- Purpose: holds gloves and small things at the top of a wall rack, and backs the rack's front strip.
- Datum: the middle of the rear edge, on the wall.
- Side brackets: inner faces 630 mm apart, grain upright. From each, two 6 x 30 mm dowels stand out 19 mm at datum height, 38 and 110 mm from the wall.
- Front strip: its back is 148.5 mm from the wall, and it reaches 24 mm above and below the datum. It is glued on, with six 1.2 mm brads entering 21 mm at datum height.
- The strip must stand at least 15 mm above the shelf as a rim.
- Hat hooks below top out 80 mm under the datum and need 60 mm of free height.
- Load: 50 N spread over it, with at most 2 mm of sag.
- Heated rooms; 5,000 a year.

The rim allows up to 18 mm of thickness, and sag sets the lower end. A spruce board 12 mm thick sags about 0.8 mm under 50 N across 630 mm, even without help from the strip. At 8 mm, reckoned the same way, it would sag 2.6 mm. Twelve also leaves 3 mm of wood above and below each 6 mm dowel, and an 18 mm rim.

It is a planed board, 148.5 mm deep, crosscut and drilled in its ends in a jig. The holes are 20 mm deep for 19 mm of dowel.

The grain runs from bracket to bracket. The board's depth then swells in the same direction as the brackets', so the ends can be glued over their whole face. The front edge is side grain, which takes glue and brads well. Ends and front edge stay free of varnish for the glue.

The model, in FreeCAD:

```python
"""Shelf. Origin in the middle of the rear edge."""

from math import radians, tan

import FreeCAD as App
import Part
from FreeCAD import Vector

WIDTH = 670
BRACKET_T, BRACKET_D = 20, 148.5
SPAN = WIDTH - 2 * BRACKET_T
SHELF_T = 12
SHELF_DOWEL_D, SHELF_DOWEL_L, SHELF_DOWELS = 6, 30, (38, 110)  # from the wall
SHELF_SOCKET = 12
GLUE_ROOM = 1
SHELF_BORE = SHELF_DOWEL_L - SHELF_SOCKET + 2 * GLUE_ROOM
SIDES = (-1, 1)


def blind_hole(d, depth):
    """A drilled hole toward -z, with the drill's point."""
    r = d / 2
    bottom = Vector(0, 0, -depth)
    barrel = Part.makeCylinder(r, depth, bottom)
    point = Part.makeCone(r, 0, r / tan(radians(59)), bottom, Vector(0, 0, -1))
    return barrel.fuse(point)


bore = blind_hole(SHELF_DOWEL_D, SHELF_BORE)
shelf = Part.makeBox(SPAN, BRACKET_D, SHELF_T, Vector(-SPAN / 2, -BRACKET_D, -SHELF_T / 2))
for s in SIDES:
    end_bore = bore.rotated(Vector(0, 0, 0), Vector(0, 1, 0), s * 90)
    for y in SHELF_DOWELS:
        shelf = shelf.cut(end_bore.translated(Vector(s * SPAN / 2, -y, 0)))

result = shelf
Part.show(result)
```
